Eight hardened rollers, 3.5 mm in diameter and 3.3 mm long, run in a row between two steel tracks, and this part keeps them apart and at their angles. Their axes lean 45 degrees, alternately to one side and the other. The tracks' faces are 1 mm apart. Each has a 90 degree groove whose apex would lie 2.47 mm from the middle plane between them. From the row's centre line there is 3.6 mm of room below and 4.8 mm above. The shorter track is 53 mm long and the row travels 15 mm along it. Rollers must stay in the part while it is greased and slid in from the end. Each slide has two rows, so 6,000 are needed a year.

A flat strip must pass through the 1 mm gap, so it is 0.8 mm thick and 6.5 mm high. Between rollers it thickens into webs with a diamond section, which fill the grooves with about 0.26 mm of clearance to each flank.

The track allows 53 - 15 = 38 mm of length. I use 37 mm and spread the rollers at a pitch of 4.5 mm, since a longer row resists tilting better. Windows of 3.6 mm then leave webs of 0.9 mm.

Sloping lips narrow each window to 3.2 mm, with one pair on each side. A 3.5 mm roller goes in along its own axis, tipped 11 degrees flatter than it will sit. That spreads the lips by about 0.03 mm a side, and the roller then swings up to its 45 degrees. Pushed straight in, it would bend the webs by 0.15 mm and strain them by about 12 × 0.15 × 0.9 / 4.8² = 7%, which is too much for acetal. Every second window is turned round for the crossed axes.

The lips must also keep the rollers in, and a mouth of 3.3 mm doesn't. With that, a loose roller can tip by 11 degrees and then slide out along its own axis: the lips stand 1.28 mm apart across it there, and the part of the roller that they should catch is only 1.17 mm wide. At 3.2 mm that part is 2 × √(1.75² - 1.6²) = 1.42 mm wide, and the lips stop the roller after 6 degrees. There the window's upper and lower edges leave only 3.22 mm across its axis, so a 3.5 mm roller can't slide out. The mouth has to be moulded to 0.03 mm either way. At its widest the lips stop the roller after 9 degrees, still short of the 10.5 at which the way out opens. At its narrowest a seated roller keeps 0.02 mm of play to each side along the row.

Acetal is springy enough for the snap and slides well on steel. Moulding makes all eight windows at once. The lips on each side are formed by a tooth that reaches through the window from the other mould half, so nothing is undercut.

The model, in build123d:

```python
"""Roller spacer. A strip that runs in the gap between the two tracks; its webs fill the grooves, keep the rollers apart and hold them at their angles."""

from build123d import *

ROLLER_D = 3.5
ROLLER_PITCH = 4.5
ROLLERS = 8
SPACER_L, SPACER_H, SPACER_T, SPACER_DIAMOND, SPACER_W = 37, 6.5, 0.8, 4.2, 2.8
WINDOW_L, WINDOW_H, WINDOW_MOUTH = ROLLER_D + 0.1, 4.8, ROLLER_D - 0.3  # a roller snaps in tipped, along its own axis; the lips then keep it from tipping so far again
WINDOW_LIP_AT, WINDOW_LIP_END = 1.1, 0.1  # where a lip's slope would meet z = 0, and how far short of that height it ends
ROLLER_YS = [(k - (ROLLERS - 1) / 2) * ROLLER_PITCH for k in range(ROLLERS)]
WINDOW_PLACES = [Location((0, y, 0), (0, 0, 180 * (k % 2))) for k, y in enumerate(ROLLER_YS)]


def across(y):
    """The x-z plane at y; its normal points toward -y."""
    return Plane.XZ.offset(-y)


def roller_window():
    """The room for a roller that leans toward +x. Its lips slope with the roller: one pair low on one side, one pair high on the other."""
    low, high = (WINDOW_LIP_AT - WINDOW_H, -WINDOW_H), (WINDOW_LIP_AT - WINDOW_LIP_END, -WINDOW_LIP_END)
    lip = [low, (WINDOW_H, low[1]), (WINDOW_H, high[1]), high]
    with BuildPart(mode=Mode.PRIVATE) as window:
        with BuildSketch(across(WINDOW_L / 2)):
            Rectangle(2 * SPACER_W, WINDOW_H)
            for turn in (0, 180):
                Polygon(*lip, align=None, rotation=turn, mode=Mode.SUBTRACT)
        extrude(amount=WINDOW_L)
        Box(2 * SPACER_W, WINDOW_MOUTH, WINDOW_H)
    return window.part


with BuildPart() as spacer:
    with BuildSketch(across(SPACER_L / 2)):
        RegularPolygon(SPACER_DIAMOND / 2, 4)
        Rectangle(SPACER_W, SPACER_H, mode=Mode.INTERSECT)
        Rectangle(SPACER_T, SPACER_H)
    extrude(amount=SPACER_L)
    with Locations(*WINDOW_PLACES):
        add(roller_window(), mode=Mode.SUBTRACT)

result = spacer.part
```
